In a simulator's cradle, a level tube meets a rising arm at 116 degrees. This part joins the two from inside and carries the bending. Datum: the corner where their axes cross.

- Both tubes are 70 mm outside with a 64 mm bore. Each begins 32 mm from the corner.
- Two clamping plates lie on either side, their inner faces 24 mm from the plane of the tubes.
- Two M6 bolts cross each tube square to that plane, 52 mm from the corner and 18 mm each side of the axis.
- At the corner a screw head, 18 mm across and 12 high, stands inward from each plate.
- Bending in the plane of the tubes: 960 Nm with the drives at rated thrust, 2.0 kNm at their peak, reversing.
- It should be light, since it moves with the rider.
- 60 a year.

With 2.0 kNm at the corner I want one solid piece through the bend, with no seam in it. I mill it from 6061 plate.

The middle is as wide as the tubes, 70 mm, and 47.6 mm thick, so it slips between the plates with 0.2 mm on each side. From it a round spigot, 63.75 mm across, runs 80 mm into each tube. That length spreads the bending along the bond instead of leaving it to the bolts.

The weakest section is at the bolt holes, where the spigot is still solid: 2,000,000 / 18,200 = 110 MPa, about two fifths of yield. Further out the moment passes into the tube, so the last 50 mm is bored to 44 mm, which saves 0.4 kg in all. The bolt holes start on 8 mm spot faces, as they enter the round off its middle. A 20 mm eye at the corner clears both screw heads.

CAD program (OpenSCAD, mm):

```openscad
// Root knee.

$fn = 96;
eps = 0.01;

LEAD = 0.5;  // lead-in chamfer of spigots and bores
TUBE_PLAY = 0.25;  // play of a plug in a drawn tube
CLEAR = 6.6;  // clearance hole of an M6 bolt

CRADLE_D = 70;  // tube
CRADLE_END = 28;  // from a node's corner to the plug's face
CRADLE_BOLT_X = 18;  // bolts, each side of the tube's axis
CRADLE_INNER = 24;  // a plate's faces, from the plane of the tubes

TUBE_WALL = 3;
PLUG_RIM = 4;
BOLT_Z = 20;

// spot faces that start the cross holes of plugs and spigots square, measured from the crown
SPOT_D = 8;
SPOT_DEPTH = 9.5;

// a solid knee takes the 2.0 kNm at an arm's root
KNEE_SPIGOT = 80;
KNEE_PLAY = 0.2;
KNEE_BORE = 44;
KNEE_BORE_L = 50;
KNEE_EYE_D = 20;
KNEE_CORNER_R = 12;
SPIGOT_CHAMFER = 1;

ARM_LEAN = 26;
ARM_TURN = 90 - ARM_LEAN;
ARM_ANGLE = 90 - ARM_TURN / 2;  // x halves the inside of the bend
SIDES = [1, -1];

PLUG_D = CRADLE_D - 2 * TUBE_WALL - TUBE_PLAY;
KNEE_SHOULDER = CRADLE_END + PLUG_RIM;
KNEE_HALF = CRADLE_INNER - KNEE_PLAY;

function unit(v) = v / norm(v);

function spun(v, a) = [v.x * cos(a) - v.y * sin(a), v.x * sin(a) + v.y * cos(a)];

// The arc that rounds corner p between its neighbours a and b.
function rounded(a, p, b, r, steps = 16) =
    let (
        u = unit(a - p),
        v = unit(b - p),
        half = acos(u * v) / 2,
        centre = p + unit(u + v) * r / sin(half),
        from = p + u * r / tan(half) - centre,
        to = p + v * r / tan(half) - centre,
        sweep = atan2(cross(from, to), from * to)
    )
    [for (k = [0 : steps]) centre + spun(from, sweep * k / steps)];

// The knee seen from the side, with arms as wide as its tubes.
module knee_face() {
    half = CRADLE_D / 2;
    nook = [half / sin(ARM_ANGLE), 0];
    inside = spun([KNEE_SHOULDER, -half], ARM_ANGLE);
    outside = spun([KNEE_SHOULDER, half], ARM_ANGLE);
    back = spun([half * tan(ARM_TURN / 4), half], ARM_ANGLE);
    flip = [[1, 0], [0, -1]];

    polygon(concat(
        rounded(flip * inside, nook, inside, KNEE_CORNER_R),
        [inside, outside],
        rounded(outside, back, flip * back, KNEE_CORNER_R),
        rounded(back, flip * back, flip * outside, KNEE_CORNER_R),
        [flip * outside, flip * inside]
    ));
}

// Puts a child that stands on z onto the shoulder of the arm at that angle.
module on_shoulder(angle) {
    rotate([0, 0, angle])
        translate([KNEE_SHOULDER, 0, 0])
            rotate([0, 90, 0])
                children();
}

module spigot() {
    rotate_extrude()
        polygon([
            [0, -eps],
            [PLUG_D / 2, -eps],
            [PLUG_D / 2, KNEE_SPIGOT - SPIGOT_CHAMFER],
            [PLUG_D / 2 - SPIGOT_CHAMFER, KNEE_SPIGOT],
            [0, KNEE_SPIGOT]
        ]);
}

module spigot_bore() {
    translate([0, 0, KNEE_SPIGOT - KNEE_BORE_L])
        cylinder(d = KNEE_BORE, h = KNEE_BORE_L + eps);
    translate([0, 0, KNEE_SPIGOT - LEAD])
        cylinder(r1 = KNEE_BORE / 2, r2 = KNEE_BORE / 2 + LEAD + eps, h = LEAD + eps);
}

// A hole that enters a round off its middle: its spot face, then the hole from there on.
module bolt_hole() {
    cylinder(d = CLEAR, h = PLUG_D, center = true);
    translate([0, 0, PLUG_D / 2 - SPOT_DEPTH])
        cylinder(d = SPOT_D, h = SPOT_DEPTH + 1);
}

difference() {
    union() {
        linear_extrude(height = 2 * KNEE_HALF, center = true)
            knee_face();
        for (s = SIDES)
            on_shoulder(s * ARM_ANGLE)
                spigot();
    }

    // room for the screw heads that stand inward from the plates
    cylinder(d = KNEE_EYE_D, h = 2 * KNEE_HALF + 2, center = true);

    for (s = SIDES) {
        on_shoulder(s * ARM_ANGLE)
            spigot_bore();
        rotate([0, 0, s * ARM_ANGLE])
            for (side = SIDES)
                translate([KNEE_SHOULDER + BOLT_Z, side * CRADLE_BOLT_X, 0])
                    bolt_hole();
    }
}
```
